- Job: an unmanned aircraft's fuselage has a 500 mm hatch opening in its top, from x = 772 (x aft from the nose). This part makes the section a closed tube again below the opening and roofs the fuel-tank bay.
- Loads: about 106 N m of bending and 31 N m of twist in hover.
- Shell: 2 mm ASA. Its inside half width at this level is about 70 at x = 700, 83 from 900 to 1075, and 76 at 1294. The level rises aft by 2.4°. It is set by the hatch's land, a rim bonded inside the opening's edge: the land's lower edge, 10 mm below the opening, is bonded to the top of this part.
- Frames to join: tops at x = 870–876 and 1024–1030; a front face at x = 1294.
- Must pass upward: two battery packs, together 76 long and 104.5 wide, centred at x = 976, in a guide 78 × 110.5 inside, bonded under this part; their plugs and leads, x = 876–914, y ±51.
- Must be reached: electronics ahead of x = 850; a 34 mm tank cap at x = 1137, then shut against vapour.
- −20 °C to full sun. 20 a year.

The part is bonded to an ASA shell along both edges, so I make it of ASA too: it then grows with the shell and doesn't strain the bond. A flat 3 mm sheet, routed with a 3 mm cutter, needs no tool of its own at 20 a year. A laser would melt the edges that are to be bonded, and ASA gives off hydrogen cyanide under it.

It runs from x = 700, well ahead of the hatch, to the frame face at 1294, so the load can pass from the closed shell into the deck before the opening begins. Its edges follow the shell's inside.

Each opening is only as large as its job. The packs get 80 × 111.5, just wider than their guide, so the guide does the guiding. That leaves about 27 mm of deck on each side. The plugs get 48 × 108. This opening starts at x = 878, 2 mm behind the front of their room, so a plug that is out of its socket is moved about 5 mm aft before it passes. A notch 108 wide, open at the front, reaches the electronics and leaves only strips along the sills. Corners there have a 10 mm radius against cracks. From the hatch's front end at 772 to the notch's end at 856 the tube stays open on top, and the strips carry the twist by bending. 31 N m over twice 0.052 m² is 0.3 N/mm, or 48 N across the 162 mm top. Each strip, 84 long and at least 25 wide, takes 24 N, which gives 1 N m and about 3 MPa; ASA bears that easily. The tank cap gets a 70 mm round hole, which a bought blind grommet shuts.

CAD program (build123d, mm):

```python
"""Sill deck. Bonded to both shells under the main hatch, it holds the sills and closes the fuselage to a tube again. It grows with the skin, and roofs the tank bay.
Here x runs aft along the deck from a point 772.5 mm aft of the nose, and z up from its underside."""

import math
from bisect import bisect
from functools import cache
from build123d import *

LOW = (Align.CENTER, Align.CENTER, Align.MIN)
UP = (0, 0, 1)
SIDES = (-1, 1)
BOND = 0.1
HULL = [(0, 0, 364, 364), (17, 14, 344, 391), (66, 28, 329, 424), (136, 41, 318, 463), (205, 51, 312, 494), (309, 64, 308, 535), (448, 81, 309, 580),
        (587, 93, 313, 619), (774, 100, 325, 659), (900, 100, 336, 673), (1075, 98, 355, 683), (1286, 91, 391, 686), (1430, 83, 416, 686),
        (1570, 72, 445, 684), (1712, 58, 480, 680), (1800, 48, 511, 676), (1900, 35, 562, 668), (1967, 24, 601, 661), (2025, 11, 631, 654), (2040, 0, 643, 643)]
HULL_LENGTH, HULL_FULLNESS, HULL_DRAFT, HULL_WALL = HULL[-1][0], 2.7, 1.5, 2
HATCHES = {"nose": ((104, 415), 20.5, 392), "main": ((772, 622), 2.4, 500)}  # front end of the sill, its slope, its length
LAND_BOND = 10
TANK_FRAME = 1024
GEAR_FRAME = 1294
SILL_DECK, SILL_DECK_START, SILL_WAYS, SILL_WAY_HALF, TANK_PORT = 3, 700, ((660, 856), (878, 926)), 54, 70  # its openings over the avionics, the packs' plugs and the tank's cap
PACK = (76, 52, 195)
PACK_X = 976
PACK_PLAY = (1, 3)
TANK = (245, 150, 165)
TANK_START = 28
TANK_NECK = 105
NECK_H = 16
FLOOR_Z = 388
FLOOR_SLOPE = 6
FLOOR_THICK = 4


def sin(degrees):
    return math.sin(math.radians(degrees))


def cos(degrees):
    return math.cos(math.radians(degrees))


def tan(degrees):
    return math.tan(math.radians(degrees))


def spread(a, b, n):
    return [a + (b - a) * k / (n - 1) for k in range(n)]


def seen(place, *point):
    """Where a point of that place lies."""
    return (place * Pos(*point)).position


def hull_angle(x):
    """Stations counted by this angle crowd at both ends, which rounds them."""
    return math.acos(max(-1, min(1, 1 - 2 * x / HULL_LENGTH)))


HULL_KNOTS = [hull_angle(row[0]) for row in HULL]
HULL_RATES = [[(v - u) / (t - s) for u, v in zip(a[1:], b[1:])] for a, b, s, t in zip(HULL, HULL[1:], HULL_KNOTS, HULL_KNOTS[1:])]
HULL_SLOPES = [HULL_RATES[0], *([2 * p * q / (p + q) if p * q > 0 else 0 for p, q in zip(a, b)] for a, b in zip(HULL_RATES, HULL_RATES[1:])), HULL_RATES[-1]]


@cache
def hull_lines(x, wall=0):
    """Half width, belly and back at x, that far inside the skin."""
    if wall:
        near = [(hull_lines(x + wall * sin(a)), wall * cos(a)) for a in range(-88, 89, 8)]
        return min(r[0] - d for r, d in near), max(r[1] + d for r, d in near), min(r[2] - d for r, d in near)
    k = min(bisect(HULL_KNOTS, hull_angle(x)), len(HULL) - 1) - 1
    h = HULL_KNOTS[k + 1] - HULL_KNOTS[k]
    t = (hull_angle(x) - HULL_KNOTS[k]) / h
    return [(1 + 2 * t) * (1 - t) ** 2 * u + t * (1 - t) ** 2 * h * p + t * t * (3 - 2 * t) * v + t * t * (t - 1) * h * q
            for u, v, p, q in zip(HULL[k][1:], HULL[k + 1][1:], HULL_SLOPES[k], HULL_SLOPES[k + 1])]


def hull_y(x, z, wall=0):
    """Half width at height z."""
    half, belly, back = hull_lines(x, wall)
    y = 0
    for _ in range(4):
        y = half * max(1 - abs((z - (belly + back) / 2) / ((back - belly) / 2 - tan(HULL_DRAFT) * y)) ** HULL_FULLNESS, 0) ** (1 / HULL_FULLNESS)
    return y


def hatch_place(name):
    (x, z), slope, _ = HATCHES[name]
    return Pos(x, 0, z) * Rot(0, -slope, 0)


INSIDE = HULL_WALL + 0.15


def under_land(name, x, depth=0):
    """The height of a hatch land's lower edge, less a glue line and that depth."""
    (start, z), slope, _ = HATCHES[name]
    return z + (x - start) * tan(slope) - (LAND_BOND + BOND + depth) / cos(slope)


def patch(*boxes, radius=0):
    """Rectangles, each from one corner to the other."""
    with BuildSketch() as sketch:
        for x0, y0, x1, y1 in boxes:
            with Locations(((x0 + x1) / 2, (y0 + y1) / 2)):
                RectangleRounded(abs(x1 - x0), abs(y1 - y0), radius) if radius else Rectangle(abs(x1 - x0), abs(y1 - y0))
    return sketch.sketch


def drilled(sketch, thick, *holes):
    """A flat piece with round holes (x, y, d)."""
    with BuildPart() as plate:
        extrude(sketch, thick, dir=UP)
        for x, y, d in holes:
            with Locations((x, y, 0)):
                Cylinder(d / 2, thick, align=LOW, mode=Mode.SUBTRACT)
    return plate.part


PACK_HALF = PACK[1] + 0.25
WELL = PACK[0] / 2 + PACK_PLAY[0], PACK_HALF + PACK_PLAY[1]  # half length and half width
SILL = hatch_place("main") * Pos(0, 0, -LAND_BOND - BOND - SILL_DECK)


def on_sill(x):
    """How far along the sill deck a station lies."""
    return seen(SILL.inverse(), x, 0, under_land("main", x, SILL_DECK)).X


FLOOR = Pos(TANK_FRAME, 0, FLOOR_Z) * Rot(0, -FLOOR_SLOPE, 0)
TANK_PLACE = FLOOR * Pos(TANK_START, 0, FLOOR_THICK)
NECK_PLACE = TANK_PLACE * Pos(TANK_NECK, 0, TANK[2] + NECK_H)

half = lambda u: hull_y(*tuple(seen(SILL, u, 0, SILL_DECK))[::2], INSIDE)
with BuildSketch() as deck:
    with BuildLine():
        edges = [Spline([(u, side * half(u)) for u in spread(on_sill(SILL_DECK_START), on_sill(GEAR_FRAME - BOND), 13)]) for side in SIDES]
        Line(edges[0] @ 0, edges[1] @ 0)
        Line(edges[0] @ 1, edges[1] @ 1)
    make_face()
    add(patch(*[(on_sill(a), -SILL_WAY_HALF, on_sill(b), SILL_WAY_HALF) for a, b in SILL_WAYS], radius=10), mode=Mode.SUBTRACT)
    with Locations((on_sill(PACK_X), 0)):
        RectangleRounded(2 * WELL[0] + 2, 2 * WELL[1] + 1, 2, mode=Mode.SUBTRACT)

result = drilled(deck.sketch, SILL_DECK, (on_sill(NECK_PLACE.position.X), 0, TANK_PORT))
```
